While teaching a robot, the operator squeezes this part in the pendant's grip to hold a three-position safety switch. It swings about an axis inside the shell, where two ribs 2.2 mm thick, 26.4 mm either side of the middle, have open slots for 5 mm pins. The switch's button ends 46.1 mm below that axis and 8.8 mm outward of it, travels 5 mm inward and springs back. The fingers reach in through an arched window 101 mm wide, from 20 to 65 mm below the axis. The spring must not push the part out of the window. A frightened hand may press with 100 N. One goes into each of 1,500 pendants a year.

The fingers, the switch and the pivot all need features on one curved piece, so it is moulded in PC-ABS. The face carries on the grip's surface, fills the arched window with 0.7 mm of play at the sides, and has a shallow hollow, 60 x 16 mm, that the fingers find without looking.

Two arms, 4 mm thick, run up outside the shell's ribs and carry 5 mm pins that point inward into the slots. If the pins took all of the 100 N, each would see 50 N at 2.3 mm, about 9 MPa.

A swing of 6° moves the switch 46.1 mm x sin 6° = 4.8 mm, nearly its full travel. A rib 2.5 mm thick behind the face presses the button. Two ears reach behind the shell beside the window, and the switch's spring holds them there. The mould parts through the pins, so they need no slides.

CAD program (CadQuery, mm):

```python
"""Enabling lever. x points out through the window and z up. The axis that it swings about runs along y, at x = 56, z = 2.6."""

import math
import cadquery as cq

WALL = 2.5  # moulded covers


def polar(r, angle, about=(0, 0)):
    return about[0] + r * math.cos(math.radians(angle)), about[1] + r * math.sin(math.radians(angle))


GRIP_H, GRIP_R = 66, 4
SEAM_ROW = (0, -55, 65, 14, 84, 77, 60)  # z; x, half width and corner radius toward the screen, and where the hand lies
NECK_ROWS = [SEAM_ROW, (-14, -10, 70, 15, 83.5, 74, 56), (-28, 9, 71, 15, 83, 71, 52)]
GRIP_ROWS = [NECK_ROWS[-1], (-47, 14, 65, 15, 81.5, 65, 46), (-GRIP_H, 17, 57, 15, 78, 57, 38)]
MOULD_PLAY = 0.2
SHUT_OFF = 3.5
LEVER_Y = 50
LEVER_TOP = -18
LEVER_FOOT = -60.5
PIVOT, PIVOT_D, RIB_Y, RIB_T, LEVER_ARM_T = (56, 2.6), 5, 26.4, 2.2, 4
SWITCH_X = 49.2
SWITCH_Z = -43.5
SWITCH_H = 15.5


def inset(rounds, by):
    return [(u, v, r - by) for u, v, r in rounds]


def rect(u0, u1, v0, v1, r):
    return [(u1 - r, v1 - r, r), (u0 + r, v1 - r, r), (u0 + r, v0 + r, r), (u1 - r, v0 + r, r)]


def panel(size, r, about=(0, 0)):
    return rect(about[0] - size[0] / 2, about[0] + size[0] / 2, about[1] - size[1] / 2, about[1] + size[1] / 2, r)


def outline(plane, rounds, h=0):
    """Arcs and tangents, anticlockwise round circles (u, v, radius)."""
    pairs = list(zip(rounds, rounds[1:] + rounds[:1]))
    ways = [math.degrees(math.atan2(b[1] - a[1], b[0] - a[0]) - math.acos((a[2] - b[2]) / math.dist(a[:2], b[:2]))) for a, b in pairs]
    path = cq.Workplane(plane).workplane(offset=h)
    for i, (a, start, end) in enumerate(zip(rounds, ways[-1:] + ways[:-1], ways)):
        turn = (end - start) % 360
        arc = [polar(a[2], start + turn * k, a) for k in (0, 0.5, 1)]
        path = path.lineTo(*arc[0]) if i else path.moveTo(*arc[0])
        path = path.threePointArc(arc[1], arc[2])
    return path.close().val()


def lofted(plane, levels, smooth=False):
    return cq.Workplane(obj=cq.Solid.makeLoft([outline(plane, rounds, h) for h, rounds in levels], not smooth))


def prism(rounds, h0, h1, draft):
    """The outline drawn from x = h0 to h1, narrowing by the draft angle."""
    return lofted("YZ", [(h0, rounds), (h1, inset(rounds, abs(h1 - h0) * math.tan(math.radians(draft))))])


def slot(place, d, along, by=1):
    """A hole drawn out each way."""
    return [(*polar(way * by, along, place), d / 2) for way in (1, -1)]


def eased(room, h=0, r=WALL / 2):
    """A moulding's inside, with its corners rounded: the sharp edges that lie wholly above that height."""
    faces = room.faces().vals()

    def ridge(edge):
        if any(edge.positionAt(t).x <= h for t in (0, 0.5, 1)):
            return False
        middle = edge.positionAt(0.5)
        normals = [f.normalAt(middle) for f in faces if any(edge.isSame(e) for e in f.Edges())]
        return math.degrees(normals[0].getAngle(normals[-1])) > 20

    return room.edges().filter(ridge).fillet(r)


def pendant_head(x0, y0, r0, x1, y1, r1):
    """The head seen from above: it grows out of the slab's sides, and is round where the hand lies."""
    return [(x0 + r0, y0 - r0, r0), (x0 + r0, r0 - y0, r0), (x1 - r1, r1 - y1, r1), (x1 - r1, y1 - r1, r1)]


def pendant_loft(rows, wall, first, last):
    """The neck or the grip under the seam; with a wall, the room inside, whose ends move toward the seam."""
    moves = [first, *[0.8 * wall] * (len(rows) - 2), last]
    return lofted("XY", [(z + by, inset(pendant_head(*row), wall)) for (z, *row), by in zip(rows, moves)], smooth=True)


def lever_outline(foot=LEVER_FOOT):
    return [(LEVER_Y - 4, foot + 4, 4), (13, LEVER_TOP - 37, 35), (0, LEVER_TOP - 70, 70), (-13, LEVER_TOP - 37, 35), (4 - LEVER_Y, foot + 4, 4)]


def pendant_grip(wall=0):
    grip = pendant_loft(GRIP_ROWS, wall, 0, wall).faces("<Z").edges().fillet(GRIP_R - wall)
    return grip.union(pendant_loft(NECK_ROWS, wall, 1 if wall else 0, 0))


def enabling_lever_form():
    """A cap in the grip that hangs on two pins. The switch's spring holds its ears against the shell."""
    (back, top), inner = PIVOT, RIB_Y + RIB_T / 2 + 6 * MOULD_PLAY
    cap = pendant_grip().intersect(prism(lever_outline(), back, 110, 0.6))
    cap = cap.cut(prism(slot((0, -37), 15, 0, 22), back, 110, -1).cut(pendant_grip(0.8)))  # the fingers' hollow
    cap = cap.union(pendant_grip(WALL + 0.15).intersect(prism(panel((140, 3), 1, (0, -48)), back, 75, 0.6)))
    for way in (1, -1):
        y = way * (inner + LEVER_ARM_T / 2)
        arm = lofted("YZ", [(back + h, rect(y - t / 2, y + t / 2, LEVER_TOP - 12, z, 0.5)) for h, t, z in ((0, LEVER_ARM_T, top + 2), (4, LEVER_ARM_T - 0.1, top + 1), (16, LEVER_ARM_T - 0.4, LEVER_TOP - 6))])
        pin_end = inner + LEVER_ARM_T - 1
        pin = (
            cq.Workplane("XZ", origin=(0, way * pin_end, 0))
            .moveTo(*PIVOT)
            .circle(PIVOT_D / 2)
            .extrude(way * (pin_end - (RIB_Y - 3)))
        )
        cap = cap.union(arm).union(pin)
    pusher = prism(slot((0, SWITCH_Z), WALL, 0, 4), SWITCH_X + 0.1 + SWITCH_H, 90, -0.6)
    room = eased(pendant_grip(WALL).intersect(prism(inset(lever_outline(), 2), back - 1, 110, 0.6)), back).cut(pusher)
    return cap, [
        room,
        prism(rect(-inner - 1.2, inner + 1.2, -70, -55, 1), back - 1, back + 14, SHUT_OFF),
        prism(rect(-inner + 0.05, inner - 0.05, -34, LEVER_TOP + 1, 1), back - 1, back + 11, SHUT_OFF),
    ]


cover, hollows = enabling_lever_form()
for hollow in hollows:
    cover = cover.cut(hollow)

result = cover
```
